The front of our round indoor robot has to feel what it touches. Please design the soft edge that passes a touch on to a ribbon switch; 100 a year.

The robot's skirt is ABS, 252.5 mm in radius at its lower edge, 28 mm above the floor, and leans inward by 0.7 degrees going up. The switch is glued to it, 8 mm high and 4 mm thick, its middle 36 mm above the floor, over 184 degrees centred on the front. It closes at 3 N. Its lead enters the skirt through an 8 mm hole at 95 degrees from the front, at the same height.

The edge must cover switch and hole, reach no lower than the skirt, and stand out by 15 mm at most. It meets furniture at up to 1 m/s; a steel rail behind the skirt takes the hard blows.

To feel a light touch, the section must give before the skirt does. I choose a hollow one in EPDM, pressed in a mould and glued to the skirt.

It is 16 mm high, from the skirt's lower edge up, and stands 9.5 mm out. The hollow is 10 mm high and 6 mm deep and open toward the skirt, so the switch lies inside with about 2 mm of air before it. The front wall is 3.5 mm thick, and thins to about 1.5 mm at the two ends, behind the switch's reach, where the outside curves in past the straight hollow. Above and below the hollow, 3 mm lips carry the glue. Whether 3 N at the switch comes early enough needs a test on the first mouldings.

It spans 194 degrees, 97 to each side, and so covers the lead's hole at 95. Past the widest point a curved hollow would trap the mould's core. There it runs straight back and out at the ends, so that one slide draws to the rear. The outer corners are rounded to 7.5 mm.

CAD program (FreeCAD, mm):

```python
"""Bumper."""

import math
import FreeCAD as App
import Part
from FreeCAD import Vector

BASE_D = 505
GROUND_CLEARANCE = 28
DRAFT = 0.7
BUMPER_SIZE, BUMPER_SPAN = (9.5, 16), 194
BUMPER_HOLLOW = (6, 10)


def tan(degrees):
    return math.tan(math.radians(degrees))


def corners(x0, x1, y0, y1, r=0):
    return [(x0, y0, r), (x1, y0, r), (x1, y1, r), (x0, y1, r)]


def outline(points):
    """A face in the XZ plane through corners (x, z) or (x, z, radius); rounded corners are square."""
    places = [Vector(p[0], 0, p[1]) for p in points]
    ends = []
    for i, corner in enumerate(places):
        r = points[i][2] if len(points[i]) > 2 else 0
        before = (places[i - 1] - corner).normalize() * r
        after = (places[(i + 1) % len(places)] - corner).normalize() * r
        ends.append((corner + before, corner + after, r))
    edges = []
    for i, (start, end, r) in enumerate(ends):
        edges.append(Part.LineSegment(ends[i - 1][1], start).toShape())
        if r:
            centre = start + end - places[i]
            middle = centre + (places[i] - centre).normalize() * r
            edges.append(Part.Arc(start, middle, end).toShape())
    return Part.Face(Part.Wire(edges))


def lathe(profile, start=0, arc=360):
    """Revolves a profile of (radius, z) about the z axis, from the angle start."""
    face = outline(profile).rotated(Vector(0, 0, 0), Vector(0, 0, 1), start)
    return face.revolve(Vector(0, 0, 0), Vector(0, 0, 1), arc)


def skirt_radius(z):
    return BASE_D / 2 - (z - GROUND_CLEARANCE) * tan(DRAFT)


BUMPER_Z = GROUND_CLEARANCE + BUMPER_SIZE[1] / 2


def bumper_hollow():
    """It runs out straight at both ends, so that the mould's slide draws to the rear."""
    r, low, top = BASE_D / 2 + BUMPER_HOLLOW[0], BUMPER_Z - BUMPER_HOLLOW[1] / 2, BUMPER_Z + BUMPER_HOLLOW[1] / 2
    hollow = lathe([(0, low), (r, low, 4), (r, top, 4), (0, top)], 180, arc=180)
    run_out = outline(corners(-r, r, low, top, 4)).extrude(Vector(0, 60, 0))
    return hollow.fuse(run_out).removeSplitter()


def make_bumper():
    """A soft hollow section, which closes the ribbon switch after 2 mm."""
    proud, high = BUMPER_SIZE
    low, top = GROUND_CLEARANCE, GROUND_CLEARANCE + high
    bumper = lathe([(skirt_radius(low), low), (BASE_D / 2 + proud, low, 7.5), (BASE_D / 2 + proud, top, 7.5), (skirt_radius(top), top)], -90 - BUMPER_SPAN / 2, arc=BUMPER_SPAN)
    return bumper.cut(bumper_hollow()).removeSplitter()


result = make_bumper()
Part.show(result)
```
